- One of a pair of upright guides on which a sprung drive wheel of a robot base moves up and down, 10 mm each way.
- Held between two brackets of 4 mm steel whose facing sides are 125 mm apart. Each has a reamed 8 mm hole on the guide's axis. The outer faces are free for a screw head.
- Two linear ball bushes, 10 mm bore and 29 mm long, run on it end to end. At mid travel their joint is 47 mm above the lower bracket.
- Rubber stops sit round it at both ends.
- The wheel stands to one side, so each guide takes a tilting moment of up to 7.5 N m in use, and about 29 N m in a hard knock at the top of the travel.
- 1,600 a year; damp air, some road dust.

Balls run straight on this surface, so it has to be hard, round and to size. Hardened and ground 10 mm shaft is sold that way, and only its ends need turning.

Each end has a 7.96 mm spigot, 3.5 mm long, in the 8 mm hole. The spigot locates the post, and the shoulder behind it bears on the bracket. Because the spigot ends 0.5 mm short of the 4 mm plate's outer face, a flanged screw clamps the plate against the shoulder and not the post's own end. The shoulders are 125 mm apart and the post is 132 mm long overall. M5 threads, 12 mm deep, take the screws.

In the hard knock the ends react with 29,000 / 125 = 232 N. At the upper bush, 53.5 mm from the bracket, that bends the post with 12.4 N m, about 126 MPa on 98 mm³.

CAD program (CadQuery, mm):

```python
"""Guide post."""

import cadquery as cq

POST_D = 10
POST_THREAD = 12
SPIGOT_HOLE, SPIGOT_PLAY, SPIGOT_L = 8, 0.04, 3.5  # at both ends of a post
HAT_T = 4
HAT_Z0 = 37
HAT_Z1 = 170
POST_Z0, POST_Z1 = HAT_Z0 + HAT_T, HAT_Z1 - HAT_T
POST_L = POST_Z1 - POST_Z0 + 2 * SPIGOT_L
CORE = {2: 1.6, 2.5: 2.05, 3: 2.5, 4: 3.3, 5: 4.2, 6: 5}  # tap drills


def rod(d, z0, z1):
    return cq.Workplane("XY", origin=(0, 0, z0)).circle(d / 2).extrude(z1 - z0)


def post_end():
    """Radius and depth along a guide post's spigot and shoulder."""
    r, c = (SPIGOT_HOLE - SPIGOT_PLAY) / 2, 0.3
    return [(r - c, 0), (r, -c), (r, -SPIGOT_L), (POST_D / 2 - c, -SPIGOT_L), (POST_D / 2, -SPIGOT_L - c)]


side = [(r, -z) for r, z in post_end()] + [(r, POST_L + z) for r, z in post_end()[::-1]]
bar = (
    cq.Workplane("XZ")
    .polyline([(0, 0), *side, (0, POST_L)])
    .close()
    .revolve(360, (0, 0, 0), (0, 1, 0))
)
for end, way in ((0, 1), (POST_L, -1)):
    bar = bar.cut(rod(5, end, end + way * POST_THREAD))  # M5
    bar = bar.cut(rod(CORE[5], end, end + way * (POST_THREAD + 2)))

result = bar
```
